- Drives the tilt axis of a rotary table and must hold it from rest without power, at a friction of 0.10.
- Wheel: tin bronze, 48 teeth, module 2.5, 75 mm between axes. Its teeth can be cut to suit the worm.
- Positions along the worm, from the wheel's middle: two taper roller bearings with 17 mm bore from -54.5 to -87, then an M17 x 1 lock nut to -97; needle bearing for a 20 mm shaft, 56 to 72; lip seal for 20 mm, 77 to 84; spur gear with 14 mm bore and 5 mm key, 92 to 106, held by an M5 end screw.
- The worm goes in from the negative end, through a 37 mm bore.
- To reset wear, the worm and its bearing pair shift up to 4 mm toward the gear.
- 85 N m at the wheel; 1,600 rpm; oil bath.
- 300 a year.

Holding from rest sets the lead. At a friction of 0.10 and 20 degree flanks, a worm slips back above about 6 degrees. One start on a 30 mm pitch diameter gives 7.85 / (π x 30), or 4.8 degrees.

Its two flanks have leads 0.24 mm apart, so the thread thickens toward the bearing pair. Each 1 mm of shift takes up 0.24 / 7.85 = 0.03 mm of play. The thread is 42 mm long and the teeth touch within about 7 mm of the middle, so full thread stays in mesh through the 4 mm shift.

At 85 N m the wheel pushes with 85 / 0.06 = 1,417 N along the axis. A shoulder and the lock nut pass this to the taper bearings. The 20 mm journal is plain and long, so needles and seal still run on it after a shift.

The worm is turned from 31CrMoV9 and nitrided, which hardens the flanks against bronze with little distortion. Necks of 23 mm, just under the thread's root, let the tool run out.

The part in build123d (millimetres):

```python
"""Tilt worm."""

import math
from collections import namedtuple
from types import SimpleNamespace
from build123d import *

X, Y, Z = Vector(1, 0, 0), Vector(0, 1, 0), Vector(0, 0, 1)
FLIP = Rot(180, 0, 0)
ABOVE, BELOW = (Align.CENTER, Align.CENTER, Align.MIN), (Align.CENTER, Align.CENTER, Align.MAX)
PITCH = {3: 0.5, 4: 0.7, 5: 0.8, 6: 1, 8: 1.25, 10: 1.5, 12: 1.75}
G18, G14, G12, G34 = 9.728, 13.157, 20.955, 26.441  # pipe threads G1/8, G1/4, G1/2, G3/4
PITCH |= {G18: 0.907, G14: 1.337, G12: 1.814, G34: 1.814}
WHEEL_X = 77.5
POSE = 45
HOUSING_W = 138
MOTOR_PLATE_Y = 130
MODULE = 2.5
WORM_D = 30
WORM_L = 42
CENTRE_DEEP = 4
WHEEL_W = 18
LEAD = math.pi * MODULE
LEAD_STEP = 0.12
GEAR_MODULE = 1.25
GEAR_TEETH = 60
GEAR_W = 14
GEAR_BORE = 14
GEAR_SEAT = GEAR_BORE - 0.02
KEY_SIZE = (10, 5)
KEY_DEEP = 3
TAPER = (17, 40, 13.25)
NEEDLE = (20, 26, 16)
CONE_SEAT = TAPER[0] + 0.02
NUT_THREAD = (29, 31.5, 43.5)
SHELF = 32
NOSE_T = 16
FLOOR = -60
SPRINGS = 12
Holes = namedtuple("Holes", "kind places d depth pitch", defaults=[0])


def level(z):
    return Pos(0, 0, z)


def turn(angle):
    return Rot(0, 0, angle)


def ring(on, circle, count, start=0):
    return [on * turn(start + 360 * k / count) * Pos(circle / 2, 0) for k in range(count)]


def lifted(places, by, flip=False):
    return [p * level(by) * (FLIP if flip else Pos()) for p in places]


def tapped(places, d, depth, pitch=None):
    return Holes("tap", places, d, depth, pitch or PITCH[d])


def tap_drill(h):
    """Diameter and depth of the hole under a thread."""
    return round((h.d - h.pitch) * 20) / 20, h.depth + 2 * h.pitch


def cut(holes):
    for h in holes:
        with Locations(h.places):
            Cylinder(h.d / 2, h.depth, align=BELOW, mode=Mode.SUBTRACT)
            if h.kind == "tap":
                core, depth = tap_drill(h)
                Cylinder(core / 2, depth, align=BELOW, mode=Mode.SUBTRACT)
            if h.kind == "chamfer":
                Cone(h.d / 2, h.d / 2 + h.depth, h.depth, align=BELOW, mode=Mode.SUBTRACT)
        if h.kind == "gallery":
            with Locations(lifted(h.places, -h.depth, flip=True)):
                Cone(h.d / 2, 0, 0.3 * h.d, align=ABOVE, mode=Mode.SUBTRACT)


def turned(*points):
    """Revolves the outline (r, z) about z; a third number chamfers that corner."""
    with BuildSketch() as outline:
        Polygon([p[:2] for p in points])
        for r, z, size in (p for p in points if len(p) == 3):
            chamfer(outline.vertices().sort_by_distance((r, z, 0))[0], size)
    revolve(Plane.XZ * outline.sketch, Axis.Z)


def drive(**sizes):
    """One axis: its sizes, and the places that follow from them."""
    a = SimpleNamespace(**sizes)
    a.top = SHELF + a.bearing[2] + NOSE_T
    a.end = FLOOR - a.cover_t
    a.worm = Plane((0, -(MODULE * a.teeth + WORM_D) / 2, 0), x_dir=Y, z_dir=X).location
    a.thrust = a.worm * level(a.shoulder) * (FLIP if a.shoulder < 0 else Pos())
    a.motor_axis = a.worm * turn(a.motor_angle) * Pos(GEAR_MODULE * (GEAR_TEETH + a.pinion) / 2, 0)
    a.motor = a.motor_axis * level(a.motor_at)
    a.worm_phase = turn(-a.pose * a.teeth)
    a.pinion_phase = turn(180 + (180 + (a.motor_angle + a.pose * a.teeth) * GEAR_TEETH) / a.pinion)
    a.outer_screws = ring(level(SHELF), a.outer_pcd, a.bolts, a.bolt_start)
    a.inner_screws = ring(level(a.top), a.inner_pcd, a.bolts, a.bolt_start)
    a.wheel_screws = ring(Pos(), a.wheel_pcd, a.bolts)
    a.wheel_pins = ring(level(WHEEL_W / 2), a.wheel_pcd, 2, 180 / a.bolts)
    a.retainer_screws = ring(Pos(), a.retainer - 10, 6, 15)
    a.cover_screws = ring(FLIP, a.cover_pcd, 8, 22.5)
    a.motor_screws = ring(a.motor, a.motor_pcd, 4, 45)
    a.plate_screws = ring(Pos(), a.barrel - 13, 4, a.plate_start)
    a.springs = [place for angle in (35, 45, 55) for place in ring(Pos(), a.barrel - 13, SPRINGS // 3, a.plate_start + angle)]
    return a


TILT = drive(teeth=48, pinion=32, pose=POSE, bearing=(80, 165, 22), race=124, inner_pcd=97, outer_pcd=148, bolts=10, bolt_start=0, nose=110, land=108, spigot=60,
             face=HOUSING_W - WHEEL_X, retainer=186, tail=60, bore=52, tail_seal=(60, 75, 8), wheel_pcd=70, throat=128, barrel=162, piston=152, hub=70, plate_start=45,
             cover=187, cover_t=WHEEL_X + FLOOR, cover_pcd=175, shoulder=-54.5, needle_at=56, gear_at=92,
             motor_angle=0, motor_at=MOTOR_PLATE_Y, motor_w=80, motor_l=153, motor_flange=8, motor_pcd=90, motor_m=6, motor_spigot=70, shaft=19, shaft_l=35, keyway=2.8)


def flank_lead(a, side):
    """The thread thickens toward the bearing pair, so shifting the worm away from that end takes up backlash."""
    return LEAD - side * math.copysign(LEAD_STEP, a.shoulder)


def worm_blank(a):
    """Needle journal, thread, seat and thread for the taper roller pair, and the gear's seat."""
    neck, tip, journal, seat, s, end = 11.5, WORM_D / 2 + MODULE, NEEDLE[0] / 2, TAPER[0] / 2, abs(a.shoulder), a.gear_at + GEAR_W - 0.5
    thread = [(neck, -WORM_L / 2), (tip, -WORM_L / 2, 2), (tip, WORM_L / 2, 2), (neck, WORM_L / 2)]
    relief, start, stop = (s + z for z in NUT_THREAD)
    pair = [(neck, s), (CONE_SEAT / 2, s), (CONE_SEAT / 2, relief), (seat - 0.8, relief), (seat - 0.8, start), (seat, start), (seat, stop, 0.6)]
    gear = [(GEAR_SEAT / 2, a.gear_at), (GEAR_SEAT / 2, end, 0.5), (0, end)]
    with BuildPart() as blank:
        if a.shoulder > 0:
            turned((0, a.needle_at - 1), (journal, a.needle_at - 1, 1), (journal, -32), (neck, -32), *thread, *pair, *gear)
        else:
            turned((0, -pair[-1][1]), *[(p[0], -p[1], *p[2:]) for p in pair[::-1]], *thread, (neck, 50), (journal, 50), (journal, a.gear_at, 1), *gear)
    return blank.part


def worm_gap(a, turn_no):
    """One turn of the gap between the threads; each flank has its own lead."""
    rails = []
    for side, r in ((-1, WORM_D / 2 - 1.25 * MODULE), (1, WORM_D / 2 - 1.25 * MODULE), (1, WORM_D / 2 + 1.5 * MODULE), (-1, WORM_D / 2 + 1.5 * MODULE)):
        lead = flank_lead(a, side)
        rails.append(Edge.make_helix(lead, lead, r, (0, 0, turn_no * lead + side * (LEAD / 4 + (r - WORM_D / 2) * math.tan(math.radians(20))))))
    walls = [Face.make_surface_from_curves(p, q) for p, q in zip(rails, rails[1:] + rails[:1])]
    return Solid(Shell(walls + [Face(Wire.make_polygon([rail @ t for rail in rails])) for t in (0, 1)]))


def worm_holes(a):
    return [tapped([level(a.gear_at + GEAR_W - 0.5)], 5, 9)]


def key_place(a):
    return Plane((GEAR_BORE / 2 - KEY_DEEP, 0, a.gear_at + GEAR_W / 2), x_dir=Z, z_dir=X).location  # keyed shaft 14


def make_key():
    with BuildPart() as key:
        with BuildSketch():
            SlotOverall(*KEY_SIZE)
        extrude(amount=KEY_SIZE[1])
    return key.part


a = TILT

with BuildPart() as worm:
    add(worm_blank(a))
    for k in range(-4, 4):
        add(worm_gap(a, k), mode=Mode.SUBTRACT)
    add(key_place(a) * make_key(), mode=Mode.SUBTRACT)
    cut(worm_holes(a))
    with Locations(worm.faces().sort_by(Axis.Z)[0].center()):  # centre hole
        Cone(CENTRE_DEEP * math.tan(math.radians(30)), 0, CENTRE_DEEP, align=ABOVE, mode=Mode.SUBTRACT)

result = worm.part
```
